Please design the front housing of a strain wave gearhead, 800 a year. It joins output bearing and fixed gear ring to the machine. z = 0 is the machine's face, minus toward the motor.

- Machine: 80 mm register, 2 mm deep; four M8 bolts at 45° on a 100 mm circle, heads 13 mm, entered from behind.
- Shaft seal, 40 × 5 mm: front at z 1.5.
- Output bearing, 62 × 28 mm: front at z −9, fitted from behind. Touch its outer ring only, outside 54 mm.
- Gear ring, 82 mm: front at z −66. Twelve M4 screws on a 72 mm circle, from 15° in 30° steps, reach 10 mm in; a 4 mm pin at 90° goes 9 mm in.
- O-ring, 2 mm cord, round that ring, against the next housing at z −73.7.
- A 61 mm cup turns behind z −46.5.

Loads: 1,268 N sideways at z 25.5, 870 N axially, 100 N m. Body up to 90 °C, splash water. Grease must be refillable. Space: 100 mm square.

Bearing and gear ring must share one axis, so their seats are bored in one set-up. The housing is turned from 6061 billet, then milled, drilled and anodised with the seats masked.

At 90 °C aluminium outgrows the steel bearing by 62 × 70 × 12 × 10⁻⁶ = 0.052 mm. The seat is 61.945 mm, which leaves 0.003 mm of grip at nominal sizes, and the housing is warmed to 100 °C for fitting. A 62.4 mm guide bore leads the bearing in, and a 65 mm groove takes a retaining ring over a 0.5 mm shim.

The flange is 90 mm square and 13 mm thick. Behind it the neck shrinks to 79 mm, which leaves 4 mm beside the bolt heads; four reliefs, 3 mm deep, add spanner room. The rear band returns to 89.5 mm to surround the gear ring.

The O-ring's recess leaves 1.6 mm for the 2 mm cord, a 20 % squeeze. The M5 grease port is threaded for 6.5 mm of the 8.3 mm wall, so its plug stops inside the wall.

The part in CadQuery (millimetres):

```python
"""Main housing."""

import math
import cadquery as cq

BREAK = 0.3  # broken edges
LEAD = 0.5  # lead-in chamfers
SLIP = 0.02  # play of a pilot, off the inner piece
DRILL_POINT = 140
PITCH = {4: 0.7, 5: 0.8, 6: 1, 8: 1.25}
DOWEL_D = 4  # m6
DOWEL_PRESS = 3.98  # reamer for the hole that holds a dowel
FRAME = 90
FRAME_CORNER = 5
FLANGE_T = 13
PILOT_D, PILOT_L = 80, 2  # h7
MOUNT_CIRCLE, MOUNT_HOLE = 100, 9  # four M8 bolts
NECK_D, NECK_END_AT = 79, -49
BAND_D, BAND_START_AT = 89.5, -53
SPLIT_AT = -73.5
RELIEF_D, RELIEF_L = 10, 25  # room for the spanner at each mounting bolt
RELIEF_DEPTH = 3
RELIEF_REAR_R, RELIEF_FRONT_R = 1, 2.5  # ball mills round the relief's ends
GREASE_PLUG, GREASE_PLUG_AT = 5, -42.5
GREASE_THREAD_L = 6.5
OUT_BEARING_OD = 62
OUT_BEARING_W = 28
SEAL_OD = 40
SEAL_W = 5
SEAL_AT = 1.5
SEAL_LEAD_L, SEAL_LEAD_ANGLE = 1, 20
O_RING_RECESS_D = 87
O_RING_RECESS_L = 1.4
OUT_CLIP = dict(groove=65, slot=2.15, t=2, lug=7.3, back=5.5)  # DIN 472 62 x 2
OUT_SHIM_T = 0.5
WEB_BORE, WEB_T = 38, 1  # the seal's shoulder
OUT_BEARING_AT = -9
OUT_SHOULDER_D = 54  # the housing touches the outer ring only
SHRINK = 0.055  # the seat is this much under the bearing, as the aluminium grows away from it in work; the housing is warmed to 100 C to take it
GUIDE_D, GUIDE_LEAD_L, GUIDE_END_AT = 62.4, 0.8, -46  # it leads the bearing past circlip groove and grease port
CHAMBER_D = 64
RING_D = 82
RING_W = 15
RING_AT = -66
RING_CIRCLE, RING_HOLES, RING_SCREW_D, RING_SCREW_L = 72, 12, 4, 25
RING_DOWEL_IN = 9
RING_DOWEL_ANGLE = 90
OUT_BEARING_END_AT = OUT_BEARING_AT - OUT_BEARING_W
OUT_SHIM_AT = OUT_BEARING_END_AT - OUT_SHIM_T
OUT_GROOVE_AT = OUT_SHIM_AT - OUT_CLIP["t"]  # the circlip bears on this flank of its groove
WEB_AT = SEAL_AT - SEAL_W
RELIEF_CENTRE = NECK_D / 2 - RELIEF_DEPTH + RELIEF_D / 2


def thread_length(d, engaged):
    """A thread runs two pitches past its screw's tip."""
    return engaged + 2 * PITCH[d]


RING_THREAD_L = thread_length(RING_SCREW_D, RING_SCREW_L - RING_W)
MAIN_OUTSIDE = [
    (PILOT_D - SLIP - 2 * BREAK, PILOT_L), (PILOT_D - SLIP, PILOT_L - BREAK), (PILOT_D - SLIP, 0), (NECK_D, 0),
    (NECK_D, NECK_END_AT), (BAND_D, BAND_START_AT), (BAND_D, SPLIT_AT + BREAK), (BAND_D - 2 * BREAK, SPLIT_AT),
]
SEAL_FLARE = 2 * math.tan(math.radians(SEAL_LEAD_ANGLE))  # of a seal's lead-in, across for each millimetre along
OUT_SEAT_D = OUT_BEARING_OD - SHRINK
MAIN_BORE = [
    (SEAL_OD + SEAL_LEAD_L * SEAL_FLARE, PILOT_L), (SEAL_OD, PILOT_L - SEAL_LEAD_L), (SEAL_OD, WEB_AT), (WEB_BORE, WEB_AT),
    (WEB_BORE, WEB_AT - WEB_T), (OUT_SHOULDER_D, WEB_AT - WEB_T), (OUT_SHOULDER_D, OUT_BEARING_AT), (OUT_SEAT_D, OUT_BEARING_AT),
    (OUT_SEAT_D, OUT_BEARING_END_AT + GUIDE_LEAD_L), (GUIDE_D, OUT_BEARING_END_AT), (GUIDE_D, GUIDE_END_AT + GUIDE_LEAD_L),
    (CHAMBER_D, GUIDE_END_AT), (CHAMBER_D, RING_AT + BREAK), (CHAMBER_D + 2 * BREAK, RING_AT), (RING_D, RING_AT),
    (RING_D, SPLIT_AT + O_RING_RECESS_L + BREAK), (RING_D + 2 * BREAK, SPLIT_AT + O_RING_RECESS_L),
    (O_RING_RECESS_D, SPLIT_AT + O_RING_RECESS_L), (O_RING_RECESS_D, SPLIT_AT),
]


def turned(contour):
    """The solid inside a contour of diameters and heights."""
    points = [(0, contour[0][1]), *[(d / 2, z) for d, z in contour], (0, contour[-1][1])]
    return cq.Workplane("XZ").polyline(points).close().revolve(360, (0, 0, 0), (0, 1, 0))


def point_length(d):
    return d / 2 / math.tan(math.radians(DRILL_POINT / 2))


def drilled_depth(d, length):
    """The full-size depth of the tap drill under a thread."""
    return length + 1.5 * PITCH[d] + 0.1


def blind_hole(d, length, drill_d, drilled):
    """A chamfered hole of d by length at the mouth of a deeper drilled one, down from z = 0."""
    return turned([
        (d + 2 * BREAK, 0), (d, -BREAK), (d, -length), (drill_d, -length),
        (drill_d, -drilled), (0, -drilled - point_length(drill_d)),
    ][:-1] + [(0.0, -drilled - point_length(drill_d))]) if False else (
        cq.Workplane("XZ")
        .polyline([
            (0, 0), (0, -drilled - point_length(drill_d)), (drill_d / 2, -drilled), (drill_d / 2, -length),
            (d / 2, -length), (d / 2, -BREAK), (d / 2 + BREAK, 0),
        ])
        .close()
        .revolve(360, (0, 0, 0), (0, 1, 0))
    )


def tapped_hole(d, length, drilled=None):
    return blind_hole(d, length, round(d - PITCH[d], 1), drilled or drilled_depth(d, length))


def dowel_hole(depth):
    """Reamed a little deeper than the pin goes."""
    return blind_hole(DOWEL_PRESS, depth + 0.5, DOWEL_D - 0.2, depth + 1.2)


def in_ring_face(hole, start_angle, count):
    """Holes on the ring's screw circle, up into the metal from RING_AT."""
    return (
        cq.Workplane("XY", origin=(0, 0, RING_AT))
        .polarArray(RING_CIRCLE / 2, start_angle, 360, count)
        .eachpoint(hole.rotate((0, 0, 0), (1, 0, 0), 180), useLocalCoordinates=True)
    )


flange = (
    cq.Workplane("XY")
    .rect(FRAME, FRAME)
    .extrude(-FLANGE_T)
    .edges("|Z")
    .fillet(FRAME_CORNER)
    .faces("|Z")
    .edges()
    .chamfer(BREAK)
    .polarArray(MOUNT_CIRCLE / 2, 45, 360, 4)
    .hole(MOUNT_HOLE)
    .edges(cq.selectors.RadiusNthSelector(0))
    .chamfer(LEAD)
)
groove = cq.Workplane("XY", origin=(0, 0, OUT_GROOVE_AT)).circle(OUT_CLIP["groove"] / 2).extrude(OUT_CLIP["slot"])
reliefs = (
    cq.Workplane("XY", origin=(0, 0, -FLANGE_T))
    .polarArray(RELIEF_CENTRE, 45, 360, 4)
    .circle(RELIEF_D / 2)
    .extrude(-RELIEF_L)
    .faces(">Z")
    .edges()
    .fillet(RELIEF_FRONT_R)
    .faces("<Z")
    .edges()
    .fillet(RELIEF_REAR_R)
)
grease_port = (
    tapped_hole(GREASE_PLUG, GREASE_THREAD_L, drilled=NECK_D / 4)
    .rotate((0, 0, 0), (0, 1, 0), -90)
    .translate((-NECK_D / 2, 0, GREASE_PLUG_AT))
)

result = (
    turned(MAIN_OUTSIDE)
    .union(flange)
    .cut(turned(MAIN_BORE))
    .cut(groove)
    .cut(reliefs)
    .cut(grease_port)
    .cut(in_ring_face(tapped_hole(RING_SCREW_D, RING_THREAD_L), 180 / RING_HOLES, RING_HOLES))
    .cut(in_ring_face(dowel_hole(RING_DOWEL_IN), RING_DOWEL_ANGLE, 1))
)
```
